- Closes a waist belt in front and sets its girth; it must let out by at least 200 mm.
- Datum: middle of the belly, on the belt's line.
- On each side is a buckle plug for 38 mm webbing. Its adjusting bar lies 102 mm out and 14 mm back, turned 43 degrees to the belly.
- A cloth sleeve on the belly pad, 112 mm long, holds the belt and its loose ends. Inside it is 41.5 mm high and 6.6 mm deep.
- Gloved hands adjust it; no end may slip out of its plug.
- Waist tension is set by hand.
- 300 a year.

Adjusting at both plugs shares the 200 mm, so each end need give only 100. One straight length of 38 mm polyester webbing, about 580 mm long, passes through the sleeve, goes round both adjusting bars and lies back on itself.

Each tail is about 143 mm long and reaches 44 mm past the middle, so the two pass each other inside the sleeve. Less the turned ends, they are long enough to let the belt out by some 250 mm. The left tail lies above the right one.

The last part of each tail is folded back and bar-tacked close to the fold. That leaves a loose lip of 11 mm, which catches on the plug's bar before the end can run out.

On the way to 200 mm the two turned ends must pass each other in the sleeve, and their open lips come level after about 28 mm: they lie 55 mm apart, and each millimetre let out at a plug draws its end 2 mm along the belt. Lips that faced each other could hook together there, so both are turned toward the belt. Whichever tail lies on top, its lip then slides along the other's smooth back.

The ends must also be thin. Folded loosely, each would be 4 mm thick; with the belt's 1 mm and 0.2 mm of gaps the passing stack would be 9.2 mm, and would jam in the 6.6 mm sleeve. So each fold is pressed flat, to 2.6 mm, before it is bar-tacked. The stack is then 1 + 2 x 2.6 + 0.2 = 6.4 mm, which passes through the sleeve with 0.2 mm to spare.

CAD program (build123d, mm):

```python
"""Front belt."""

import math
from dataclasses import dataclass
from build123d import *

CLOTH = 1  # flame-retardant cotton of 320 g/m2 with its interfacing
LINING = 0.5  # spacer mesh
FOAM = 6  # EVA
PAD = LINING + FOAM + CLOTH
TAPE = 1  # webbing, binding, reflective tape and each half of a hook-and-loop fastener
LAP = PAD + 2 * TAPE  # from one padded panel to the next one that laps over it
MID = TAPE / 2  # a strap is bent by its middle layer, which keeps its length
DOUBLED = TAPE + 0.1  # from a strap to the end that is sewn back on it
WEBBING_W = 38
BINDING_BACK = 2
STITCH_W, STITCH_DEEP = 0.8, 0.3  # the dent that a row of stitches pulls into the cloth; the thread is left out
STITCH_IN = 3
STOP_R, STOP_PINCH, STOP_L = 0.8, 40, 14  # a strap's free end is turned back, pressed flat and bar-tacked close by the fold
LUMBAR_Z = 1037  # level with the belt
WAIST_Y, WAIST_Z = 108, 1130  # the hollow of the back
BACK_LEAN, HOLLOW_R = 9, 14
NAPE_V = 276
ARMHOLE_V = 205
ARMHOLE_SKEW, ARMHOLE_R, ARMHOLE_TURN = 25, 24, 45  # the edge above the armhole's dart turns in to meet the cuff
CHEST_DEPTH = 242  # inside the vest
BREAST_U, BREAST_R, BREAST_TURN = 12, 150, 17
SIDE_FLAP_V = (39, 135)
SIDE_FLAP_R, SIDE_FLAP_TURN = 25, 56
CORNER_U, CORNER_R, CORNER_TURN = 112, 34, 78
CHEST_FLANK_R, CHEST_FLANK_TURN, CHEST_CORNER_R = 260, 20, 42
CHEST_CUFF_GAP = 8
BELT_FLANK_R, BELT_FLANK_TURN, BELT_CORNER_R, BELT_CORNER_TURN, BELT_NOSE = 240, 22, 36, 37, 71
BELT_FRONT_V = LUMBAR_Z - WAIST_Z
BELT_BUCKLE_IN = 24
RUN = 8  # the straight between two rolls
BELLY_Y = -110
FRONT_BELT_R, BELT_TAIL_U = 30, 44  # the tails pass each other in the sleeve, and are long enough to let the belt out by 250
LOWER_TAIL = DOUBLED + 2 * STOP_R  # from the belt to the right tail, with its turned end between them
UPPER_TAIL = 2 * LOWER_TAIL  # from the belt to the left tail, so that both turned ends can pass each other
PLUG_BAR_X, PLUG_LOOP_R = 12, 4.2  # the webbing's turn round the plug's adjusting bar


def sin(degrees):
    return math.sin(math.radians(degrees))


def cos(degrees):
    return math.cos(math.radians(degrees))


def tan(degrees):
    return math.tan(math.radians(degrees))


UP = Vector(0, 0, 1)


class Facet:
    """A flat stretch of the shape in which a piece is worn, with the rolled bends that lead on from it.
    The first facet is given by a plane and stands for the whole form. Patterns have u across, v up and heights off the wearer."""

    def __init__(self, plane=Plane.XY):
        self.place, self.frame, self.rolls, self.bend = Location(plane), Location(), [], None

    def roll(self, at, way, radius, angle, side=0, span=(-math.inf, math.inf)):
        """Rolls on from the flat point at, toward way: round the wearer if the radius is positive.
        side keeps the bend to one half of the pattern, and span to what lies between two darts."""
        facet = Facet()
        facet.bend = Roll(self.frame, Vector(at), Vector(way).normalized(), radius, abs(radius) * math.radians(angle), side, span, facet)
        facet.place, facet.frame = self.place, facet.bend.frame_at(facet.bend.length)
        self.rolls.append(facet.bend)
        return facet

    def onto(self, plane, radius, side=0):
        """Rolls on until it lies in that plane."""
        target = Plane((self.place * self.frame).inverse() * Location(plane))
        way = Vector(target.z_dir.X, target.z_dir.Y).normalized() * math.copysign(1, radius)
        angle = target.z_dir.get_angle(UP)
        corner = target.z_dir.dot(target.origin) / target.z_dir.dot(way)
        return self.roll(way * (corner - abs(radius) * tan(angle / 2)), way, radius, angle, side)

    def then(self, straight, radius, angle):
        """Runs straight on, and rolls again."""
        return self.roll(self.past(straight), self.bend.way, radius, angle)

    def round_bar(self, place, x, sense, radius, angle):
        """Rolls round a bar that lies at x in a buckle's or slide's place; the strap comes along that x axis, or against it."""
        at, ahead = (self.flat((place * Pos(x + step, 0)).position) for step in (0, sense))
        return self.roll(at, ahead - at, radius, angle)

    def past(self, straight=0):
        """The flat point so far past the bend that leads here."""
        return self.bend.start + self.bend.way * (self.bend.length + straight)

    def in_line(self, bend, point):
        """Where a strap that runs square through an earlier bend comes level with a flat point past this one."""
        return bend.start + bend.way * (point - bend.start).dot(self.bend.way) / bend.way.dot(self.bend.way)

    def plane(self, height=0):
        return Plane(self.place * self.frame).offset(height)

    def flat(self, point):
        """The flat point under a point of the product."""
        local = self.plane().to_local_coords(Vector(point))
        return Vector(local.X, local.Y)

    def frame_at(self, point):
        for bend in self.rolls:
            if bend.takes(point):
                return bend.frame_at(bend.along(point)) if bend.along(point) < bend.length else bend.next.frame_at(point)
        return self.frame

    def spot(self, u, v, height=0):
        """Where a flat point is worn, with z off the wearer."""
        return self.place * self.frame_at(Vector(u, v)) * Pos(u, v, height)


@dataclass
class Roll:
    """A rolled bend: it begins at start, runs toward way and takes up length of the flat."""
    frame: Location
    start: Vector
    way: Vector
    radius: float
    length: float
    side: int
    span: tuple
    next: Facet

    def along(self, point):
        return (point - self.start).dot(self.way)

    def takes(self, point, run=0):
        return self.along(point) > run and self.side * point.X >= 0 and self.span[0] < point.Y < self.span[1]

    def at_height(self, v):
        """Where a strap that runs square through this bend passes that height of the pattern."""
        return self.start + self.way * (v - self.start.Y) / self.way.Y

    def frame_at(self, run):
        turn = Location((0, 0, 0), UP.cross(self.way), math.degrees(run / self.radius))
        return self.frame * Pos(self.start - UP * self.radius) * turn * Pos(UP * self.radius - self.start - self.way * run)

    def point(self, point):
        run, reach = self.along(point), self.radius + point.Z
        return point + self.way * (reach * math.sin(run / self.radius) - run) + UP * reach * (math.cos(run / self.radius) - 1)

    def curve(self, edge, backward=False):
        first, last = (edge @ 1, edge @ 0) if backward else (edge @ 0, edge @ 1)
        run = abs(self.along(last) - self.along(first))
        if edge.geom_type == GeomType.LINE and run < 1e-6:
            return Edge.make_line(self.point(first), self.point(last))
        if edge.geom_type == GeomType.LINE and edge.length - run < 1e-9:
            return Edge.make_three_point_arc(self.point(first), self.point(edge @ 0.5), self.point(last))
        steps = 2 * math.ceil(4 + 12 * run / abs(self.radius))
        return Edge.make_spline([self.point(edge @ abs(backward - k / steps)) for k in range(steps + 1)], parameters=list(range(steps + 1)))

    def face(self, face):
        """A face of the flat piece, rolled."""
        heights = [corner.Z for corner in face.vertices()]
        if max(heights) - min(heights) > 1e-6:
            low, high = (edge for edge in face.edges() if abs((edge @ 0).Z - (edge @ 1).Z) < 1e-6)
            return Face.make_surface_from_curves(self.curve(low), self.curve(high, (low % 0.5).dot(high % 0.5) < 0))
        across = UP.cross(self.way)
        box = Plane(self.start, self.way, UP).to_local_coords(face).bounding_box()
        corner = self.start + across * (box.min.Y - 2) + UP * heights[0]
        runs = (box.min.X - 0.2, box.center().X, box.max.X + 0.2)
        drum = Face.extrude(Edge.make_three_point_arc(*(self.point(corner + self.way * run) for run in runs)), across * (box.size.Y + 4))
        rim, *holes = (Wire([self.curve(edge) for edge in wire.edges()]) for wire in (face.outer_wire(), *face.inner_wires()))
        patch = drum.split_by_perimeter(rim, Keep.INSIDE)
        for hole in holes:
            patch = patch.split_by_perimeter(hole, Keep.OUTSIDE)
        return patch


def parted(faces, bend, run):
    """The faces before and beyond a line across a bend."""
    line = Plane(bend.start + bend.way * run, z_dir=bend.way)
    before, beyond = [], []
    for face in faces:
        box = line.to_local_coords(face).bounding_box()
        parts = face.split(line, Keep.ALL) if box.min.Z < -1e-4 and box.max.Z > 1e-4 else [face]
        taken = [bend.takes(part.center(CenterOf.MASS), run) for part in parts]
        for part, goes in zip(parts if any(taken) else [face], taken):
            (beyond if goes else before).append(part)
    return before, beyond


def rolled_faces(faces, facet):
    result = []
    for bend in facet.rolls:
        faces, beyond = parted(faces, bend, 0)
        rolled, beyond = parted(beyond, bend, bend.length)
        result += [bend.face(face).moved(bend.frame) for face in rolled] + rolled_faces(beyond, bend.next)
    return result + [face.moved(facet.frame) for face in faces]


def worn(blank, form):
    """The flat piece rolled onto a form. It keeps its blank and form for the cutting table."""
    piece = Solid(Shell(rolled_faces(blank.faces(), form)))
    piece.blank, piece.form, piece.mirrored = blank, form, False
    return piece


def across(place):
    """The same place on the other side of the body."""
    plane = Plane(place)
    (x, y, z), run, out = plane.origin, plane.x_dir, plane.z_dir
    return Location(Plane((-x, y, z), (run.X, -run.Y, -run.Z), (-out.X, out.Y, out.Z)))


def oblong(us, vs, radius=0):
    (u0, u1), (v0, v1) = sorted(us), sorted(vs)
    return [(u0, v0, radius), (u1, v0, radius), (u1, v1, radius), (u0, v1, radius)]


def centred(size):
    return -size / 2, size / 2


def strip(start, end, width):
    """The pattern of a straight length of tape."""
    start, end = Vector(start), Vector(end)
    half = UP.cross(end - start).normalized() * width / 2
    return [(corner.X, corner.Y, 0) for corner in (start - half, end - half, end + half, start + half)]


def rim(pattern, closed=True):
    """The lines and arcs of a pattern, in order."""
    points, turns = [Vector(u, v) for u, v, _ in pattern], []
    for k, (point, (_, _, radius)) in enumerate(zip(points, pattern)):
        if not radius:
            turns.append((point, None, point))
            continue
        back, on = (points[k - 1] - point).normalized(), (points[(k + 1) % len(points)] - point).normalized()
        half = back.get_angle(on) / 2
        reach, sag = radius / tan(half), radius * (1 / sin(half) - 1)
        turns.append((point + back * reach, point + (back + on).normalized() * sag, point + on * reach))
    edges = []
    for (first, middle, last), following in zip(turns, turns[1:] + turns[:closed]):
        if middle is not None:
            edges.append(Edge.make_three_point_arc(first, middle, last))
        edges.append(Edge.make_line(last, following[0]))
    return edges


def outline(pattern):
    return Face(Wire(rim(pattern)))


def box_stitch(us, vs, cross=True):
    a, b, c, d = ((u, v) for u, v, _ in oblong(us, vs))
    return [[a, b, c, d, a, c], [b, d]] if cross else [[a, b, c, d, a]]


def border(us, vs):
    """The topstitch round a patch."""
    return box_stitch(*((low + STITCH_IN, high - STITCH_IN) for low, high in (sorted(us), sorted(vs))), cross=False)


def layer(pattern, form, height, thickness, windows=(), holes=(), hole=0, seams=()):
    """One layer of cloth, foam or sheet: cut to its pattern, stitched, and rolled onto its form at a height off the wearer."""
    with BuildPart() as blank:
        with BuildSketch(Plane.XY.offset(height)):
            add(outline(pattern))
            for window in windows:
                add(outline(window), mode=Mode.SUBTRACT)
            if holes:
                with Locations(*holes):
                    Circle(hole / 2, mode=Mode.SUBTRACT)
        extrude(amount=thickness, dir=UP)
        if seams:
            with BuildSketch(Plane.XY.offset(height + thickness)):
                add([outline(strip(*stitch, STITCH_W)) for seam in seams for stitch in zip(seam, seam[1:])])
            extrude(amount=STITCH_DEEP, dir=-UP, mode=Mode.SUBTRACT)
    return worn(blank.part, form)


def webbing(start, end, form, width=WEBBING_W, seams=()):
    """A straight length off the roll. The form is that of its middle layer."""
    return layer(strip(start, end, width), form, -MID, TAPE, seams=seams)


def threaded(facet, buckle):
    """Threads a strap up through a plug's inner slot, over the adjusting bar, down, and out under the end bar, which pinches it."""
    return facet.round_bar(buckle, PLUG_BAR_X, -1, -PLUG_LOOP_R - MID, 270).then(PLUG_LOOP_R - TAPE - DOUBLED, TAPE + MID, 90)


def stopped(facet, tip, way, sense):
    """Turns a strap back at its tip, and gives its cut end and its bar tack. The loose lip catches on a plug's bar, so the strap can't run out."""
    fall = (2 * STOP_R * cos(STOP_PINCH) - DOUBLED) / sin(STOP_PINCH)
    lip = facet.roll(tip - way * (STOP_R + MID), way, sense * STOP_R, 180 + STOP_PINCH).then(fall, -sense * STOP_R, STOP_PINCH)
    return lip.past(STOP_L), [tuple(lip.past(STITCH_IN) + UP.cross(way) * side)[:2] for side in centred(WEBBING_W - 2)]


RIGHT, LEFT = -1, 1
SIDES = (RIGHT, LEFT)
WAIST = Vector(0, WAIST_Y, WAIST_Z)
BACK_PLANE = Plane(WAIST, (-1, 0, 0), (0, cos(BACK_LEAN), -sin(BACK_LEAN)))
LOIN_PLANE = Plane(WAIST, (-1, 0, 0), (0, 1, 0))
FRONT_PLANE = Plane(WAIST - BACK_PLANE.z_dir * CHEST_DEPTH, (1, 0, 0), -BACK_PLANE.z_dir)
FRONT = Facet(FRONT_PLANE)
BREAST = {side: FRONT.roll((side * BREAST_U, 0), (side, 0), BREAST_R, BREAST_TURN) for side in SIDES}
BACK = Facet(BACK_PLANE)
LOIN = BACK.onto(LOIN_PLANE, -HOLLOW_R)
for side in (LEFT, RIGHT):
    CHEST_SIDE = BACK.roll((-side * CORNER_U, 0), (-side, 0), CORNER_R, CORNER_TURN, span=(0, ARMHOLE_V))
    CHEST_FLANK = CHEST_SIDE.then(RUN, CHEST_FLANK_R, CHEST_FLANK_TURN)
    CHEST_BREAST = CHEST_FLANK.onto(BREAST[side].plane(LAP), CHEST_CORNER_R)
    CHEST_END = CHEST_BREAST.onto(FRONT_PLANE.offset(LAP), BREAST_R + LAP).past(BREAST_U - CHEST_CUFF_GAP / 2).X
    WING_SIDE = LOIN.roll((-side * CORNER_U, 0), (-side, 0), CORNER_R, CORNER_TURN)
    WING_FLANK = WING_SIDE.then(RUN, BELT_FLANK_R, BELT_FLANK_TURN)
    WING_NOSE = WING_FLANK.then(2 * RUN, BELT_CORNER_R, BELT_CORNER_TURN)
for side in SIDES:
    BACK.roll((-side * CORNER_U, ARMHOLE_V), (-side * cos(ARMHOLE_SKEW), -sin(ARMHOLE_SKEW)), ARMHOLE_R, ARMHOLE_TURN, span=(ARMHOLE_V, NAPE_V))
WING_END = WING_NOSE.past(BELT_NOSE).X
BREAST_FLAT = CHEST_BREAST.rolls[0].start.dot(CHEST_BREAST.rolls[0].way) - CHEST_BREAST.past().X
for side, facet in BREAST.items():  # the front panel's side flaps turn where the cuffs do
    facet.roll(facet.past(BREAST_FLAT), (side, 0), SIDE_FLAP_R, SIDE_FLAP_TURN, span=(0, SIDE_FLAP_V[1] + BINDING_BACK + 1))
BELLY = Facet(Plane((0, BELLY_Y, WAIST_Z + BELT_FRONT_V), (1, 0, 0), (0, -1, 0)))


def sided(plane, side):
    return plane if side == RIGHT else Plane(across(Location(plane)))


ON_WING = BACK.spot(WING_END - BELT_BUCKLE_IN, BELT_FRONT_V, LAP + TAPE)
BELT_BUCKLE = {RIGHT: ON_WING, LEFT: across(ON_WING) * Rot(Z=180)}


def patch(width, vs, form, height):
    """A label patch with its stitched border."""
    return layer(oblong(centred(width), vs, STITCH_IN), form, height, CLOTH, seams=border(centred(width), vs))


FRONT_BELT_PLANE = BELLY.plane(PAD + TAPE + MID)


def make_front_belt():
    """Passes through the belly pad's sleeve and is threaded through both plugs; its tails lie back along it.
    Both lips are turned toward the belt, so that they can't hook into each other."""
    form, stops = Facet(FRONT_BELT_PLANE), []
    for side, height in ((RIGHT, LOWER_TAIL), (LEFT, UPPER_TAIL)):
        nose = form.onto(sided(WING_NOSE.plane(LAP + MID), side), FRONT_BELT_R)
        tail = threaded(nose, BELT_BUCKLE[side]).onto(FRONT_BELT_PLANE.offset(height).reverse(), -FRONT_BELT_R - DOUBLED)
        stops.append(stopped(tail, Vector(tail.flat(BELLY.spot(-side * BELT_TAIL_U, 0).position).X, 0), Vector(side, 0), -1))
    ends, bar_tacks = zip(*stops)
    return webbing(*ends, form, seams=bar_tacks)


result = make_front_belt()
```
